In a robot vacuum, the roller's head floats up and down while the dust bin stays still. Air and dirt must pass between them without a leak.

Datum: the head's pivot axis; y towards the bin, z up.

- Head's duct: an oval spigot, 63 × 15 outside, ending at y 62, centred at z 15. It swings 3.5° down and 9° up about the pivot.
- Fixed wall: y 89 to 91, with an opening 65.4 wide × 17.4 high round z 15. Half of the wall is lowered in from above during assembly.
- Bin: a flat face with an oval inlet of 60 × 12. The face leans by 0.6°, its foot away from the head, and is at y 93.2 at the inlet's middle. The bin slides in and out along y, every few days.
- Suction up to 2,000 Pa; dust, hair and grit. The head's own weight must be enough to bring it back down.
- 200,000 a year.

At 9° up, the duct's end rises about 9.5 mm and draws back about 3 mm. A plain sleeve would kink or hold the head up, so I use folds: four of them, 4.5 mm high at 5.6 mm pitch. Silicone stays soft and recovers after long bending. It is pressed round a core and stretched off it, which the folds need.

The wall is 1.3 mm at the ends and about 0.7 mm on the folds' flanks, so that they give way easily. How far they resist the head's weight, and whether they stand the suction without closing, has to be tested.

At the head, a cuff sits on 4.5 mm of the spigot, slightly stretched. The stretch is only about 0.5%, too little to hold while the head swings, so the cuff is also bonded to the spigot with silicone adhesive. At the fixed wall, two flanges form a groove 2 mm wide; the wall's halves close into it and hold the end in place.

The bin only touches, so the seal there is a lip that flares at 40° and is 2 mm long. The bin folds it back by about 1 mm as it slides home, and suction presses the lip on.

The model, in CadQuery:

```python
"""Bellows. Stretched over the head's duct and bonded to it; two flanges hold it in the fixed wall, and a flared lip seals on the bin. The head's pivot axis lies at y -28, z 20 here."""

import math

import cadquery as cq

THIN = 1.5
DUCT, DUCT_Z, DUCT_END_Y = (60, 12), 35, 34
BIN_FRONT_Y = 65


def oblong(by, y):
    """The bin's oval inlet, grown by so much and drawn at y."""
    return cq.Workplane("XZ", origin=(0, y, DUCT_Z)).slot2D(DUCT[0] + 2 * by, DUCT[1] + 2 * by)


def lofted(sections):
    """A straight-sided run through ovals, each given as its y and its growth."""
    wires = [oblong(by, y).val() for y, by in sections]
    return cq.Workplane(obj=cq.Solid.makeLoft(wires, True))


BELLOWS_NECK = (DUCT[0] + 5.4, DUCT[1] + 5.4)
BAY_WALL_Y = (BIN_FRONT_Y - 4, BIN_FRONT_Y - 2)


def airway(by, y0, y1):
    """The bin's oval inlet, grown by so much and run from y0 to y1."""
    return oblong(by, y0).extrude(y0 - y1)


BELLOWS_PITCH, BELLOWS_DEPTH = 5.6, 4.5
BELLOWS_FOLDS = ((DUCT_END_Y - 4.5, 0), *((DUCT_END_Y + 1 + k * BELLOWS_PITCH / 2, k % 2 * BELLOWS_DEPTH) for k in range(9)), (BIN_FRONT_Y - 0.8, 0))
BELLOWS_LIP = (2, 0.8)  # length, and width at the root; the bin folds it back


def bellows_body(by):
    return lofted([(y, by + fold) for y, fold in BELLOWS_FOLDS])


def bellows_flare(by):
    y = BELLOWS_FOLDS[-1][0]
    return lofted([(y, by), (y + BELLOWS_LIP[0], by + BELLOWS_LIP[0] * math.tan(math.radians(40)))])


neck = (BELLOWS_NECK[0] - DUCT[0]) / 2
bellows = (
    bellows_body(neck)
    .union(airway(neck + 2, BAY_WALL_Y[0] - 2, BAY_WALL_Y[0]))
    .union(airway(neck + 2, BAY_WALL_Y[1], BELLOWS_FOLDS[-1][0]))
    .union(bellows_flare(THIN - 0.1 + BELLOWS_LIP[1]))
    .cut(bellows_body(THIN - 0.1))
    .cut(bellows_flare(THIN - 0.1))
)

result = bellows
```
